Crews screw a drone's antennas on by hand, but the plugs' coupling nuts are too small to grip. Each needs a larger grip that stays on it.

- Datum: the plug's mouth. The coupling nut is round, 7.6 mm across, for the first 1.5 mm, then a hexagon 8 mm across flats up to 8.5 mm.
- Above that a 4 mm ferrule leads into the antenna, which is already attached and much wider than the nut. The grip can only come from the mouth's end.
- Panel hardware ends 0.5 mm below the mouth.
- It must turn the coupling nut both ways with finger torque and not slide off toward the antenna.
- It is used outdoors, with cold or gloved hands.
- Three per aircraft, 60,000 a year.

The hexagon can carry the torque, so the grip needs a matching seat. The seat's tightness alone isn't enough to keep it on, so it also has three catches. I mould it in unfilled PA6, which stretches without cracking.

The seat is 7.92 mm across flats, 0.08 mm under the nut: a stretch of 1 %. In PA6 that doesn't last outdoors: soaked through, it grows about 2 %, or 0.16 mm across the seat, which leaves the grip 0.08 mm loose and, without catches, free to drop off at the mouth when the antenna is unscrewed. Acetal grows by less than 0.04 mm, but wouldn't be sure to hold either: a nut of drawn hexagon bar may be 0.09 mm under size and the moulded seat 0.05 mm over, which is 0.14 mm against 0.08 mm of tightness. So the grip has three catches: tongues in its upper end, 1 mm thick and 6 mm long, with lips that snap 0.4 mm over the hexagon's upper edge. They bend by at most 1.7 % as they pass the hexagon. Soaked and at the worst sizes the seat is 0.22 mm loose. Each lip then stands 0.15 mm further out, and 0.11 mm more if the grip sits to one side, so at least 0.14 mm of it still holds. The lips leave 7.2 mm between them, which clears the widest antenna sleeve above the nut, 6.7 mm across. Steel from the mouth's end forms their undersides through three shallow notches in the grip's hole, so the mould needs no slides. Bevels on the lips and at the seat's upper end help the grip start over the hexagon. Near the mouth the seat narrows to a 7.8 mm round hole. The hexagon's corners, 9.2 mm across, land on that shoulder, so the grip stops in the right place and can't travel on toward the antenna.

Outside it is 15 mm across, nearly twice the bare nut, with 16 flutes for the fingers. Its body is 8.5 mm long, the same as the coupling nut, so it stays clear of the panel hardware; only the tongues stand 1.3 mm higher, on the antenna's side. Below the bevel, 2 mm of wall remains between a flute and a corner of the hexagon, and 0.8 mm between a flute and the slot behind a tongue.

The part in build123d (millimetres):

```python
"""Finger nut. The ribbed grip. It is pressed onto the finished antenna's plug from the mouth, up to the hexagon's corners, where three catches hold it"""

import math
from build123d import *

DRAFT = 0.75
SEAM = 0.4
SNUG = 0.1
SMA_AF = 8
PLUG_L = 8.5
GRIP_D, GRIP_FLUTES, GRIP_PRESS = 15, 16, 0.08
PLUG_COLLAR = 1.5


def corners(points):
    """For each corner (x, y, radius) of an outline: its point, its radius, the ways in and out, and the angle that it turns."""
    at = [Vector(p[0], p[1]) for p in points]
    for k, p in enumerate(points):
        come, go = (at[k] - at[k - 1]).normalized(), (at[(k + 1) % len(at)] - at[k]).normalized()
        yield at[k], p[2] if len(p) > 2 else 0, come, go, math.atan2(come.cross(go).Z, come.dot(go))


def outline(points):
    """The face inside corners (x, y) or (x, y, radius), looking up."""
    bends = []
    for at, r, come, go, turn in corners(points):
        leg = r * math.tan(abs(turn) / 2)
        crown = at + (go - come).normalized() * (r / math.cos(turn / 2) - r) if r else None
        bends.append((at - come * leg, crown, at + go * leg))
    edges = []
    for (a, crown, b), (c, _, _) in zip(bends, bends[1:] + bends[:1]):
        if crown is not None:
            edges.append(Edge.make_three_point_arc(a, crown, b))
        edges.append(Edge.make_line(b, c))
    face = Face(Wire(edges))
    return face if face.normal_at().Z > 0 else -face


def inset(points, by):
    """The outline with its edges moved inward: one distance, or one for the edge that leaves each corner."""
    by = list(by) if isinstance(by, (list, tuple)) else [by] * len(points)
    rows = list(corners(points))
    hand, moved = math.copysign(1, sum(row[4] for row in rows)), []
    for k, (at, r, come, go, turn) in enumerate(rows):
        p = at + (go * by[k - 1] - come * by[k]) * (hand / math.sin(turn))
        moved.append((p.X, p.Y, r and max(r - math.copysign(1, hand * turn) * by[k], 0.3)))
    return moved


def drafted(points, z0, z1, angle=DRAFT, on=Plane.XY):
    """The outline at z0, narrowing by that angle on its way to z1."""
    ends = ((z0, points), (z1, inset(points, abs(z1 - z0) * math.tan(math.radians(angle)))))
    return Solid.make_loft([on.offset(z) * outline(p).outer_wire() for z, p in ends], ruled=True)


def prism(points, z0, z1, on=Plane.XY):
    return Solid.extrude(on.offset(z0) * outline(points), on.z_dir * (z1 - z0))


def turned(profile):
    """A body of revolution about z, from corners (radius, z)."""
    return Solid.revolve(Plane.XZ * outline(profile), 360, Axis.Z)


UP, DOWN = (Align.CENTER, Align.CENTER, Align.MIN), (Align.CENTER, Align.CENTER, Align.MAX)


def hexagon(flats, x=0, r=0):
    return [(x + flats / math.sqrt(3) * math.cos(k * math.pi / 3), flats / math.sqrt(3) * math.sin(k * math.pi / 3), r) for k in range(6)]


def coupling_nut(tight=0):
    """The outside of an SMA plug's coupling nut, or a seat for it: that is tight on the hexagon, and clears the collar."""
    return prism(hexagon(SMA_AF - tight), PLUG_COLLAR, PLUG_L) + Solid.make_cylinder((SMA_AF - SEAM) / 2 + (SNUG if tight else 0), PLUG_COLLAR)


LEAD_IN = 0.3
SHUT_OFF = 3.5  # the lean of the faces on which a mould's halves shut
CATCH_W, CATCH_T, CATCH_L, CATCH_LIP, CATCH_TOP = 3, 1, 6, 0.4, 1.3  # the width is taken at the mouth's level: a tongue narrows upward from there


def oblong(x0, y0, x1, y1, r=0):
    return [(x0, y0, r), (x1, y0, r), (x1, y1, r), (x0, y1, r)]


def catch():
    """On the flat toward x: the room round a tongue, the tongue with its lip, and the way from the mouth for the steel that forms the lip's underside."""
    half, face, lip, root, tip = CATCH_W / 2, SMA_AF / 2 + 2 * SNUG, SMA_AF / 2 - CATCH_LIP, PLUG_L - CATCH_L, PLUG_L + CATCH_TOP
    room = drafted([(3.5, -1.8), (5.8, -1.8, 0.5), (5.8, 1.8, 0.5), (3.5, 1.8)], PLUG_L, root)
    profile = [(lip, root - SNUG), (face + CATCH_T, root - SNUG), (face + CATCH_T - SNUG, tip), (SMA_AF / 2 + SNUG, tip), (lip, tip - 1)]
    tongue = prism(profile, -half, half, Plane.XZ) & drafted(oblong(2.5, -half, 6.5, half), 0, tip + 1, SHUT_OFF)
    way = drafted(oblong(3, -half, face, half), 0, PLUG_L + SNUG)
    return room, tongue, way


room, tongue, way = catch()

seat, lead_in = coupling_nut(GRIP_PRESS), drafted(hexagon(SMA_AF + 2 * LEAD_IN), PLUG_L, PLUG_L - 1, 25)
with BuildPart() as nut:
    add(turned([(0, 0), (GRIP_D / 2, 0), (GRIP_D / 2 - 0.15, PLUG_L - 1), (GRIP_D / 2 - 1, PLUG_L), (0, PLUG_L)]))
    with PolarLocations(GRIP_D / 2 + 0.1, GRIP_FLUTES):
        Cone(0.7, 0.85, PLUG_L, align=UP, mode=Mode.SUBTRACT)
    add([seat, lead_in], mode=Mode.SUBTRACT)
    with PolarLocations(0, 3, 30):  # the catches, on every second flat
        add(room, mode=Mode.SUBTRACT)
        add(tongue)
        add(way, mode=Mode.SUBTRACT)

result = nut.part
```
